- Job: hold a glass prism that brings a laser beam down in front of a receiver lens, in a drone's scanner.
- Datum: the front face of an upright bulkhead, and on it the middle between two M3 threads at y = ±9. Sizes in mm.
- Prism: a bar 6 wide and 6 deep, 3.8 g, standing upright at y = 0. Its rear face must stand 12 off the bulkhead. It is plain and straight from 20 below the datum to 10 above it.
- Below: the receiver's barrel, up to 11.5 under the datum, reaching 11 out from the face.
- Above: a beam-steering cell, down to 7.5 over the datum, reaching 10 out.
- The prism is aligned once and must then stay put, through rotor vibration and from frost to 55 °C.
- Quantity: 100 a year.

Any tilt of the prism shifts the beam, so I want a short, solid block and no bracket. It is milled from 6061 bar, 28 wide, 12 high and 14 deep, and anodised. The height of 12 sits between barrel and steering cell with 1.5 to spare above and 5.5 below.

A slot 6.1 wide and 2 deep runs up the front face. Its floor lies 12 from the bulkhead, where the prism's back belongs. The prism is bonded to the floor only, with a slightly flexible epoxy 0.1 thick; 6 x 12 of it is plenty for 3.8 g. Glass beads of 0.1 in the glue keep the film even, so that the bar can't set leaning forward or back. As drawn, the back then stands at 12.1 and not at the 12 asked for: the slot must be milled 2.1 deep, with PRISM_SEAT at 11.9. The sides stay dry: from 20 to 55 °C the slot widens 0.003 more than the glass, and would stretch glue in the two side gaps by up to 3%, enough to crack a hard epoxy or chip the prism. The 0.05 on each side is play, and the slot keeps the bar upright while the glue sets.

Two M3 screws pass through the full depth beside the slot and pull the block flat on the bulkhead. Their 3.4 mm holes leave a little play for lining up the beam before they are tightened.

CAD program (OpenSCAD, mm):

```openscad
// Prism holder, lying on its back: z = 0 bears on the bulkhead, x is the brief's y, and y points up.

$fn = 96;
eps = 0.2;

CLEAR_3 = 3.4;
HOLDER = [14, 28, 12];
HOLDER_SCREW_Y = 9;
PRISM_SEAT = 12;
PRISM = 6;
CORNER_R = 2;
PRISM_SLOT = PRISM + 2 * 0.05;

module rounded_rectangle(size, r) {
    offset(r = r)
        square([size[0] - 2 * r, size[1] - 2 * r], center = true);
}

module holder_holes() {
    for (s = [1, -1])
        translate([s * HOLDER_SCREW_Y, 0, -eps])
            cylinder(d = CLEAR_3, h = HOLDER[0] + 2 * eps);
}

module holder() {
    difference() {
        linear_extrude(height = HOLDER[0])
            rounded_rectangle([HOLDER[1], HOLDER[2]], CORNER_R);
        translate([-PRISM_SLOT / 2, -10, PRISM_SEAT])
            cube([PRISM_SLOT, 20, HOLDER[0] - PRISM_SEAT + eps]);
        holder_holes();
    }
}

holder();
```
